A rover's wheel is steered from above and driven from its inboard side; this part hangs the wheel's drive from the steering output. The datum is the centre of the steering output's face, which looks down: it has a 25 mm pilot 7.5 mm long, six M5 threads on a 50 mm circle and a 5 mm dowel 25 mm inboard. The drive's axis is horizontal, 168 mm below; its shoulder, 100 mm across, faces the wheel 76 mm inboard, with a 70 mm nose reaching on toward the wheel and four M5 threads on an 88 mm circle, above, below and to each side. Between them turns a tyre of up to 305 × 127 mm, centred under the datum. At worst the ground pushes up with 430 N and sideways with 215 N. Eight are needed a year.

The tyre leaves little room: 15.5 mm above it and 12.5 mm between it and the drive's shoulder. An 8 mm plate fits, with 7.5 and 4.5 mm left.

I cut it by laser and bend it once, in 5052-H32, which takes a 12 mm inside radius at this thickness. A welded corner would soften the metal where the load is highest. There the moment is 430 × 0.072 + 215 × 0.316 = 99 Nm; a 104 mm wide leg has 1,109 mm³, so the stress is 89 MPa, under half of yield.

The top ends in a disc of 60 mm radius round the steering screws. These are countersunk from below, so no head stands toward the tyre. The pilot hole is reamed to 25 mm after bending, and the dowel's hole is 5.2 mm. The leg's lower end is round, with a 70.6 mm opening for the drive's nose.

The model, in build123d:

```python
"""Wheel bracket."""

from collections import namedtuple
from math import cos, radians, sin
from build123d import *

TYRE_R = 152
STEER_Z = 320
NOSE_R = 35
BARREL_PCD = 88
OUTPUT_PCD = 50
PILOT_D = 25
BRACKET_T, BRACKET_W, BRACKET_R, LEG_Y = 8, 104, 60, 68
BRACKET_BEND = 12  # the inside radius that 8 mm plate bears
AXLE_DROP = STEER_Z - TYRE_R
UP, DOWN = (0, 0, 1), (0, 0, -1)
CLEAR = {3: 3.4, 4: 4.5, 5: 5.5, 6: 6.6, 8: 9}
Drilling = namedtuple("Drilling", "at along d depth through tap tap_depth sink ream", defaults=(0, 0, 0, 0))


def circle_of(pcd, count, start=0, z=0):
    """Points on a bolt circle."""
    return [(pcd / 2 * cos(a := radians(start + 360 * k / count)), pcd / 2 * sin(a), z) for k in range(count)]


def plain(d, points, along, depth, through=True):
    return [Drilling(p, along, d, depth, through) for p in points]


def clearance(m, points, along, depth, sunk=False):
    return [Drilling(p, along, CLEAR[m], depth, True, sink=round(2.24 * m, 2) * sunk) for p in points]


def reamed(d, points, along, depth, through=True):
    """A blind one is drilled half a millimetre deeper."""
    return [Drilling(p, along, round(d - 0.2, 1), depth + 0.5 * (not through), through, tap_depth=depth, ream=d) for p in points]


def drill(*groups):
    """Cuts the holes of these lists from the part that is being built."""
    cutters = []
    for h in sum(groups, []):
        r = (h.tap or h.ream or h.d) / 2
        side = [(h.sink / 2, 0), (r, h.sink / 2 - r)] if h.sink else [(r, 0)]
        if h.through:
            side += [(r, h.depth), (0, h.depth)]
        else:
            side += [(r, h.tap_depth), (h.d / 2, h.tap_depth)] * bool(h.tap or h.ream) + [(h.d / 2, h.depth), (0, h.depth + 0.3 * h.d)]
        section = Face(Wire.make_polygon([(x, 0, z) for x, z in [(0, 0), *side]]))
        cutters.append(Solid.revolve(section, 360, Axis.Z).moved(Location(Plane(h.at, z_dir=h.along))))
    add(cutters, mode=Mode.SUBTRACT)


def panel(x0, x1, y0, y1, corner=0, mode=Mode.ADD):
    """A rectangle between these edges in the sketch that is being drawn."""
    with Locations(((x0 + x1) / 2, (y0 + y1) / 2)):
        RectangleRounded(x1 - x0, y1 - y0, corner, mode=mode) if corner else Rectangle(x1 - x0, y1 - y0, mode=mode)


def rod(d, start, along, length, mode=Mode.ADD):
    add(Solid.make_cylinder(d / 2, length, Plane(start, z_dir=along)), mode=mode)


def lifted(points, z):
    return [(p[0], p[1], z) for p in points]


MOUNT_POINTS = circle_of(BARREL_PCD, 4)
OUTPUT_POINTS, DOWEL_POINT = circle_of(OUTPUT_PCD, 6), circle_of(OUTPUT_PCD, 1, 90)
BRACKET_HOLES = (clearance(5, lifted(OUTPUT_POINTS, -BRACKET_T), UP, BRACKET_T, True) + plain(5.2, DOWEL_POINT, DOWN, BRACKET_T) + reamed(PILOT_D, [(0, 0, 0)], DOWN, BRACKET_T)
                 + clearance(5, [(x, LEG_Y, z - AXLE_DROP) for x, z, _ in MOUNT_POINTS], (0, 1, 0), BRACKET_T))
LEG_BORE = 2 * NOSE_R + 0.6

outer = LEG_Y + BRACKET_T
with BuildPart() as part:
    with BuildSketch(Plane.YZ) as section:
        Polygon((0, 0), (0, -BRACKET_T), (LEG_Y, -BRACKET_T), (LEG_Y, -AXLE_DROP), (outer, -AXLE_DROP), (outer, 0), align=None)
        fillet(section.vertices().sort_by_distance((LEG_Y, -BRACKET_T, 0))[0], BRACKET_BEND)
        fillet(section.vertices().sort_by_distance((outer, 0, 0))[0], BRACKET_BEND + BRACKET_T)
    extrude(amount=BRACKET_W / 2, both=True)
    with BuildSketch():
        Circle(BRACKET_R)
        panel(-BRACKET_R, BRACKET_R, LEG_Y - BRACKET_BEND - 5, outer, mode=Mode.SUBTRACT)
    extrude(amount=-BRACKET_T)
    rod(BRACKET_W, (0, LEG_Y, -AXLE_DROP), (0, 1, 0), BRACKET_T)
    rod(LEG_BORE, (0, LEG_Y, -AXLE_DROP), (0, 1, 0), BRACKET_T, Mode.SUBTRACT)
    drill(BRACKET_HOLES)

result = part.part
```
